- Connector side of a flat electronics cabinet.
- Datum: y from the cabinet's middle, z from the back plate's outer face. The wall fills z 3 to 87 and y ±172.5.
- Back plate and cover: M4 screws at y -158.5, 0 and 158.5, 8.5 mm in from the wall's outer face.
- The end walls stop 20.3 mm short of that face; this part closes the corners.
- Mains inlet: body 47 x 28 mm at y -112, z 45, with M3 screws at z 26 and 64.
- Socket windows: 16 x 13 mm at y -68 and -49, z 19.5; 11 x 9 mm at y -31 and -17, z 17.5.
- Earth stud M4: y -150, z 18.
- Fan tray: M4 screws at y -48.5 and 95.5, z 74.
- Warm air arrives from a duct, y -5 to 106, below z 62.
- Cabinet mounting: M6 at y ±154.5, z 45; 9 kg on four such points.
- 600 a year.

The wall needs nut seats on two sides, closed corners and many openings. One piece of 1.5 mm DC01, laser-cut and folded, gives all of that.

Flanges 16 mm wide run along front and back. Each has three 5.4 mm holes for M4 press nuts, since 1.5 mm is too thin to tap. The ends fold in by 20 mm and meet the end walls with a 0.3 mm gap. Small square reliefs at the corners let the four folds clear each other.

The inlet gets 0.3 mm all round, with press nuts for its M3 screws. Mounting points are 9 mm holes for M6 rivet nuts, and the tray's points take clinched spacers.

Air leaves through 39 triangles with 7 mm sides: 39 x 21.2 mm² = 8.3 cm². They pass nothing thicker than 4 mm and all lie in front of the duct. Powder coats the wall, with the earth point and press seats masked.

The model, in build123d:

```python
"""Right wall. Its outer face lies on z = 0, with the cabinet's inside at z > 0; x is the cabinet's -y, and y is the cabinet's z less 45."""

import math
from build123d import *

CLEAR = {2.5: 2.9, 3: 3.4, 4: 4.5, 5: 5.5, 6: 6.6, 8: 9.0}
PRESS_NUT = {3: (6.3, 1.5, 4.2), 4: (7.9, 2, 5.4)}  # body, height, shank
RIVET_NUT = {8: (17, 11, 15), 6: (13, 9, 13)}  # head, shank, length
CAB_W = 300
CAB_L = 355
CAB_D = 90
PLATE_T = 3
WALL_T, WALL_R, WALL_INSET = 1.5, 1, 5
SIDE_FLANGE = 16
SIDE_RETURN = 20
RIM_X = 136.5
RIM_Y = 158.5
SIDE_VENT_PITCH, SIDE_VENT_SIDE, SIDE_VENT_AT, SIDE_VENT_ROWS = 13.4, 7, (53.5, 59), (8, 7, 6)
CAB_MOUNT_Y = 154.5  # M6 rivet nuts
TRAY_SCREW_YS = (-48.5, 95.5)
TRAY_SCREW_Z = 74
RESISTOR_PITCH = (35, 37)
RESISTOR_AT = (-110, 55)
BUS_AT = (112.5, -42)
STANDOFF_L = 12
BUS_PORTS = {"bus in": (-26, 16, 13), "bus out": (-7, 16, 13), "lock in": (11, 11, 9), "lock out": (25, 11, 9)}  # along the board, window
INLET = (47, 28, 46)
INLET_Y = -112
INLET_SCREW_W = 38
WALL_EARTH_AT = (-150, 18)
FLANGE_EARTH_Y = -60
WALL_X, WALL_Y = CAB_W / 2 - WALL_INSET, CAB_L / 2 - WALL_INSET
WALL_DEPTH = CAB_D - 2 * PLATE_T


def grid(width, length):
    return [(x * width / 2, y * length / 2) for x, y in ((-1, -1), (1, -1), (1, 1), (-1, 1))]


def outline(points, plane=Plane.XY):
    """A closed polygon on the plane; a third number rounds that corner."""
    with BuildSketch() as sketch:
        with BuildLine():
            Polyline([p[:2] for p in points], close=True)
        make_face()
        for x, y, *radius in points:
            if radius:
                fillet(sketch.vertices().sort_by_distance((x, y, 0))[0], radius[0])
    return plane * sketch.sketch


def fold(plane, length, angle, thickness, radius):
    """Bends the sheet that lies on plane, at y < 0, about its x axis, and gives the plane of the flange."""
    hinge = Axis(plane.from_local_coords((0, 0, thickness + radius if angle > 0 else -radius)), plane.x_dir * math.copysign(1, angle))
    edge = outline([(-length / 2, 0), (length / 2, 0), (length / 2, thickness), (-length / 2, thickness)], Plane.XZ)
    revolve(plane * edge, hinge, abs(angle))
    origin = Vector(Vertex(plane.origin).rotate(hinge, abs(angle)))
    return Plane(origin, plane.x_dir, plane.z_dir.rotate(Axis((0, 0, 0), hinge.direction), abs(angle)))


def edge_at(plane, x, y, heading):
    """The plane of an edge of a sheet: its y points out of the sheet, heading degrees from the sheet's y."""
    return Plane(plane.location * Pos(x, y) * Rot(0, 0, heading))


RESISTOR_SCREWS = [(RESISTOR_AT[0] + y, RESISTOR_AT[1] + z) for y, z in grid(*RESISTOR_PITCH)]
INLET_SCREWS = [(INLET_Y, CAB_D / 2 + side * INLET_SCREW_W / 2) for side in (-1, 1)]
CORNER = WALL_T + WALL_R  # from a wall's outer face to where its flange begins


def wall_flange(plane, length, width, nuts, studs=(), wider=0):
    """Folds a flange with holes for press nuts and studs, given along it and from the wall's outer face. Wider ends close a corner."""
    flange = fold(plane, length, 90, WALL_T, WALL_R)
    end = [(length / 2, 0), *[(length / 2 + wider, 2)] * (wider > 0), (length / 2 + wider, width - CORNER, 2)]
    with BuildSketch() as sketch:
        add(outline(end + [(-x, *rest) for x, *rest in reversed(end)]))
        for places, d in ((nuts, PRESS_NUT[4][2]), (studs, 4)):
            for x, v in places:
                with Locations((x, v - CORNER)):
                    Circle(d / 2, mode=Mode.SUBTRACT)
    extrude(flange * sketch.sketch, amount=WALL_T, dir=flange.z_dir)


def side_vents():
    """Triangles in three strips: y and z in the cabinet, and the way that each points."""
    strip, spots = SIDE_VENT_PITCH * math.sqrt(3) / 2, []
    for k, count in enumerate(SIDE_VENT_ROWS):
        for n, third, way in ((count, 1, -90), (count - 1, 2, 90)):
            spots += [(SIDE_VENT_AT[0] + (i - (n - 1) / 2) * SIDE_VENT_PITCH, SIDE_VENT_AT[1] - strip * (k + third / 3), way) for i in range(n)]
    return spots


hand = -1

at = lambda y, z: (hand * y, z - CAB_D / 2)
long, deep = WALL_Y - CORNER, WALL_DEPTH / 2 - CORNER
with BuildPart() as wall:
    with BuildSketch():
        Rectangle(2 * long, 2 * deep)
        with Locations(*grid(2 * long, 2 * deep)):
            Rectangle(3, 3, mode=Mode.SUBTRACT)  # corner reliefs
        with Locations(*[Pos(at(y, z)) * Rot(0, 0, way) for y, z, way in side_vents()]):
            RegularPolygon(SIDE_VENT_SIDE / math.sqrt(3), 3, mode=Mode.SUBTRACT)
        with Locations((-CAB_MOUNT_Y, 0), (CAB_MOUNT_Y, 0)):
            Circle(RIVET_NUT[6][1] / 2, mode=Mode.SUBTRACT)
        with Locations(*[at(y, TRAY_SCREW_Z) for y in TRAY_SCREW_YS]):
            Circle(PRESS_NUT[4][2] / 2, mode=Mode.SUBTRACT)
        if hand > 0:
            with Locations(*[at(*p) for p in RESISTOR_SCREWS]):
                Circle(CLEAR[4] / 2, mode=Mode.SUBTRACT)
        else:  # inlet, earth stud, bus and lock sockets
            with Locations(at(INLET_Y, CAB_D / 2)):
                RectangleRounded(INLET[0] + 0.6, INLET[1] + 0.6, 1, mode=Mode.SUBTRACT)
            with Locations(at(*WALL_EARTH_AT)):
                Circle(4 / 2, mode=Mode.SUBTRACT)
            with Locations(*[at(*p) for p in INLET_SCREWS]):
                Circle(PRESS_NUT[3][2] / 2, mode=Mode.SUBTRACT)
            for y, width, height in BUS_PORTS.values():
                with Locations(at(BUS_AT[1] + y, STANDOFF_L + 1 + height / 2)):
                    RectangleRounded(width, height, 1, mode=Mode.SUBTRACT)
    extrude(amount=WALL_T)
    for way in (-1, 1):
        studs = [(-FLANGE_EARTH_Y, WALL_X - RIM_X)] if hand > 0 > way else []  # in the left wall's back flange
        wall_flange(edge_at(Plane.XY, 0, way * deep, 90 - 90 * way), 2 * long - 3, SIDE_FLANGE, [(y, WALL_X - RIM_X) for y in (-RIM_Y, 0, RIM_Y)], studs)
        end, neck, full = fold(edge_at(Plane.XY, way * long, 0, -90 * way), 2 * deep - 3, 90, WALL_T, WALL_R), deep - 1.5, WALL_DEPTH / 2 - 0.3
        extrude(outline([(-neck, 0), (neck, 0), (full, 2), (full, SIDE_RETURN - CORNER), (-full, SIDE_RETURN - CORNER), (-full, 2)], end), amount=WALL_T, dir=end.z_dir)

result = wall.part
```
